Welding current of 350 A reaches a robot's torch cable at the outlet of the wire feeder. A conductor there must join a fixed supply cable to a plug that is changed with the torch. Positions (u, v) are from the wire's axis on the feeder's outlet face, v upward.

- The feeder's frame is an insulator; its face spans u −30 to 18. Keep 3 mm inside both edges, as earthed steel lies behind one.
- M5 threads in the frame: (7, −20) and (−19, −11).
- The plug is 18 mm thick, with a 26 mm shoulder that rests on the outer face. It goes on 27 mm beyond this face, into the frame, whose hole for it is 18.5 mm wide and 11.5 mm deep. A recess in its side toward −u, 8 mm behind the shoulder, is there to lock it.
- The supply lug has an 8.4 mm hole and a palm 22 mm wide, and leads away toward −u.
- Changing a torch should need one tool.

Annual quantity 2,000.

I choose C360 brass: it conducts well enough in a short, thick piece and mills and taps cleanly. The block is 40 × 55 mm and 16 mm thick, and stays 4 mm inside the frame's edges. Even beside a counterbored screw hole, about 30 × 16 mm of brass remain, so 350 A makes only 0.7 A/mm².

An 18 mm bore takes the plug. From the left edge an M6 screw runs through 17 mm of brass into the bore, 8 mm behind the face. It bears in the plug's recess and so presses the contact together, sets the angle and stops the plug from pulling out, all with one key.

The lug has an M8 thread at (−12, −28), low enough for its palm to clear the plug's shoulder by 4 mm. Both M5 heads are sunk 6 mm, below the face. Coating covers the rest, but the bore, the threads and the lug's face stay bare.

The model, in build123d:

```python
"""Power block. u is x and v is z; the feeder's outlet face lies at y = -112, and the block stands out from it toward -y."""

import math
from typing import NamedTuple
from build123d import *

LEAD_IN = 0.5
DRILL_POINT, FLAT_DRILL = 140, 25  # larger drills carry inserts and leave a flat floor
PITCH = {3: 0.5, 4: 0.7, 5: 0.8, 6: 1, 8: 1.25, 10: 1.5, 12: 1.75, 16: 2, 22: 1.5}
CLEAR = {3: 3.4, 4: 4.5, 5: 5.5, 6: 6.6, 8: 9, 10: 11, 12: 13.5, 16: 18}
CAP_HEAD = {3: (5.5, 2.5), 4: (7, 3), 5: (8.5, 4), 6: (10, 5), 8: (13, 6), 10: (16, 8), 12: (18, 10), 16: (24, 14)}  # head, key


def on_x(x, y=0, z=0, way=1):
    """A face that looks along x; its own x is y."""
    return Plane((x, y, z), x_dir=(0, 1, 0), z_dir=(way, 0, 0))


def on_y(y, x=0, z=0, way=1):
    return Plane((x, y, z), x_dir=(1, 0, 0), z_dir=(0, way, 0))


def box(u0, u1, v0, v1, *radius):
    return [(u0, v0, *radius), (u1, v0, *radius), (u1, v1, *radius), (u0, v1, *radius)]


def outline(corners, plane=Plane.XY):
    """A sketch through corners (u, v) or (u, v, radius)."""
    area = sum(a[0] * b[1] - b[0] * a[1] for a, b in zip(corners, [*corners[1:], corners[0]]))
    face = Face(Wire.make_polygon([(*c[:2], 0) for c in corners[:: 1 if area > 0 else -1]]))
    for u, v, radius in (c for c in corners if len(c) > 2):
        face = face.fillet_2d(radius, [face.vertices().sort_by_distance((u, v, 0))[0]])
    return plane * face


def spun(profile, plane=Plane.XY):
    """A profile of (radius, z), revolved."""
    return plane * Solid.revolve(outline(profile, Plane.XZ), 360, Axis.Z)


class Holes(NamedTuple):
    """Drilled, tapped or reamed holes under a face. head: diameter and depth of a counterbore; over: metal above the face; cone: a countersink;
    fine: the pitch of a fine thread."""
    plane: Plane
    points: list
    d: float
    depth: float
    kind: str = "drill"
    through: bool = False
    head: tuple = ()
    over: float = 0
    cone: float = 0
    fine: float = 0

    @property
    def pitch(self):
        return self.fine or PITCH.get(self.d, 0)

    @property
    def drill(self):
        return {"drill": self.d, "ream": self.d - 0.2, "tap": round(self.d - self.pitch + 0.001, 1)}[self.kind]

    @property
    def drilled(self):
        return self.depth + (3 * self.pitch if self.kind == "tap" else 1 if self.through or self.kind == "ream" else 0)

    def cutters(self):
        point = self.drill / 2 / math.tan(math.radians(DRILL_POINT / 2)) * (self.drill <= FLAT_DRILL)
        mouth = [(self.head[0] / 2, self.over), (self.head[0] / 2, -self.head[1]), (self.d / 2, -self.head[1])] if self.head else [(self.d / 2, self.over)]
        mouth = [(self.cone / 2, 0), (self.d / 2, (self.d - self.cone) / 2)] if self.cone else mouth
        step = [(self.d / 2, -self.depth), (self.drill / 2, -self.depth)] if self.kind != "drill" else []
        one = spun([(0, self.over), *mouth, *step, (self.drill / 2, -self.drilled), (0, -self.drilled - point)])
        return [self.plane.location * Pos(*p) * one for p in self.points]

    def threads(self):
        ends = [[list(self.plane.from_local_coords((*p, z))) for z in (0, -self.depth)] for p in self.points]
        return [{"male": False, "d": self.d, "pitch": self.pitch, "from": a, "to": b} for a, b in ends]


def tapped(plane, points, size, depth, through=False, fine=0):
    return Holes(plane, points, size, depth, "tap", through, fine=fine)


def passing(plane, points, size, depth, sunk=None, over=0):
    """Clearance holes for screws of a size, counterbored if their heads are sunk."""
    return Holes(plane, points, CLEAR[size], depth, "drill", True, () if sunk is None else (CAP_HEAD[size][0] + 1.5, sunk), over)


class Bore(NamedTuple):
    """A stepped seat under a face: (diameter, depth) from the mouth inward, each step with a lead-in."""
    plane: Plane
    steps: list
    over: float = 0

    def cutters(self):
        profile, top = [(0, self.over)], self.over
        for d, depth in self.steps:
            profile += [(d / 2, top)] if top > 0 else [(d / 2 + LEAD_IN, top), (d / 2, top - LEAD_IN)]
            profile.append((d / 2, top := -depth))
        return [spun([*profile, (0, top)], self.plane)]


def machine(*features):
    for feature in features:
        add(feature.cutters(), mode=Mode.SUBTRACT)


PIN_SHOULDER = 13
PIN_PLUG = 18
PIN_LOCK = 21
FRAME_HALF = 112
OUTLET_FACE = on_y(-FRAME_HALF, way=-1)
BLOCK_THREADS = tapped(OUTLET_FACE, [(7, -20), (-19, -11)], 5, 16.5)
BLOCK_PLAN = box(-26, 14, -40, 15, 4)
BLOCK_THICKNESS = 16
BLOCK_FACE = OUTLET_FACE.offset(BLOCK_THICKNESS)
LUG_THREAD = tapped(BLOCK_FACE, [(-12, -28)], 8, BLOCK_THICKNESS, True)
PIN_LOCK_THREAD = tapped(on_x(BLOCK_PLAN[0][0], BLOCK_FACE.origin.Y + PIN_LOCK - PIN_SHOULDER, 0, -1), [(0, 0)], 6, 18, True)
BLOCK_CUTS = [Bore(BLOCK_FACE, [(PIN_PLUG, BLOCK_THICKNESS + 0.5)]), passing(BLOCK_FACE, BLOCK_THREADS.points, 5, BLOCK_THICKNESS, sunk=6), LUG_THREAD,
              PIN_LOCK_THREAD]

with BuildPart() as block:
    extrude(outline(BLOCK_PLAN, OUTLET_FACE), BLOCK_THICKNESS)
    machine(*BLOCK_CUTS)

result = block.part
```
